- Job: surrounds and insulates the two outside charging contacts of a powered rescue buoy, and lets the charger's plug in one way up only.
- Datum: a flat, upright hull face, at the point midway between the contacts. The flat reaches 29 mm to either side, 17 mm up and 23 mm down.
- Contacts: 9 mm to either side of the datum. Each has a 5.5 mm neck and a 7.5 mm head, from 4.5 to 8 mm off the face. They screw into nuts whose heads, 7.5 mm across, stand 0.8 mm proud of the hull.
- A soft pad, 1.2 mm high when squeezed, lies under the contacts' heads. The heads hold the socket down through it.
- Plug: an oval of 39.4 x 22.4 mm, with a groove of radius 5.3 mm about a point 12 mm above the datum.
- 42 V, 8 A; salt water, sun and knocks.
- 1,000 a year.

The socket has to insulate, guide the plug and take knocks in the sun, so it is injection moulded in ASA.

The contacts' heads end 8 mm off the hull. The rim is made just as high, so that a sideways blow meets plastic first. Outside it is an oval of 47 x 30 mm, which stays on the flat.

The recess is 40 x 23 mm at its floor, 0.3 mm clear of the plug on each side. A nose of 5 mm radius at the top fills the plug's groove and blocks a plug held upside down. The wall between recess and outside is a little over 3 mm.

The floor is 3.3 mm thick, which leaves the pad its 1.2 mm under the heads. Its two holes start at 5.8 mm and clear the necks. Behind them, recesses 7.8 mm wide and 0.9 mm deep swallow the nuts' heads, so the socket lies on the hull itself. Outside and recess are drafted by 2 and 1 degrees. The rim has a notch 5 mm wide at the top.

The part in FreeCAD (millimetres):

```python
"""Charging socket. The origin is the datum; X runs from contact to contact, Y up the hull's face and Z out from it."""

import math
import FreeCAD as App
import Part
from FreeCAD import Vector

INSERT_HEAD = 0.8
INSERTS = {3: (5, 14), 4: (6, 16), 5: (7, 17)}  # thread: body, length when set; they grip 3.5 to 6
SOCKET_WIDE = 47
SOCKET_HIGH = 30
SOCKET_OUT = 8
SOCKET_FLOOR = 3.3
CONTACT_Y = 9
CONTACT_NECK = 5.5
SIDES = (-1, 1)  # port, starboard


def post(base, d, height, taper=1.0):
    """A boss or peg that stands on the base point and narrows by its draft."""
    return Part.makeCone(d / 2, d / 2 - height * math.tan(math.radians(taper)), height, base)


def head_recess(x, m):
    """Over the head of a rivet nut, so that a fitting is drawn down onto the hull itself."""
    return post(Vector(x, 0, 0), INSERTS[m][0] + 1.8, INSERT_HEAD + 0.1)


def socket_plan(inset, z, keyed=False):
    """The oval of the charging socket; its inside is keyed by a nose at the top."""
    s = (SOCKET_WIDE - SOCKET_HIGH) / 2
    r = SOCKET_HIGH / 2 - inset
    edges = [
        Part.LineSegment(Vector(-s, -r, z), Vector(s, -r, z)),
        Part.Arc(Vector(s, -r, z), Vector(s + r, 0, z), Vector(s, r, z)),
    ]
    if keyed:
        nose_y = SOCKET_HIGH / 2 - 3
        nose_r = 1.5 + inset
        x = math.sqrt(nose_r**2 - (nose_y - r) ** 2)
        edges += [
            Part.LineSegment(Vector(s, r, z), Vector(x, r, z)),
            Part.Arc(Vector(x, r, z), Vector(0, nose_y - nose_r, z), Vector(-x, r, z)),
            Part.LineSegment(Vector(-x, r, z), Vector(-s, r, z)),
        ]
    else:
        edges.append(Part.LineSegment(Vector(s, r, z), Vector(-s, r, z)))
    edges.append(Part.Arc(Vector(-s, r, z), Vector(-s - r, 0, z), Vector(-s, -r, z)))
    return Part.Wire([e.toShape() for e in edges])


outer_draft = SOCKET_OUT * math.tan(math.radians(2))
inner_draft = SOCKET_OUT * math.tan(math.radians(1))

socket = Part.makeLoft([socket_plan(0, 0), socket_plan(outer_draft, SOCKET_OUT)], True, True)
cavity = Part.makeLoft(
    [
        socket_plan(3.5, SOCKET_FLOOR, keyed=True),
        socket_plan(3.5 - inner_draft, SOCKET_FLOOR + SOCKET_OUT, keyed=True),
    ],
    True,
    True,
)
socket = socket.cut(cavity)
socket = socket.cut(Part.makeBox(5, 9, 2.5, Vector(-2.5, SOCKET_HIGH / 2 - 4.5, SOCKET_OUT - 2.5)))
for s in SIDES:
    socket = socket.cut(head_recess(s * CONTACT_Y, 4))
    socket = socket.cut(post(Vector(s * CONTACT_Y, 0, 0), CONTACT_NECK + 0.3, SOCKET_FLOOR))

result = socket
Part.show(result)
```
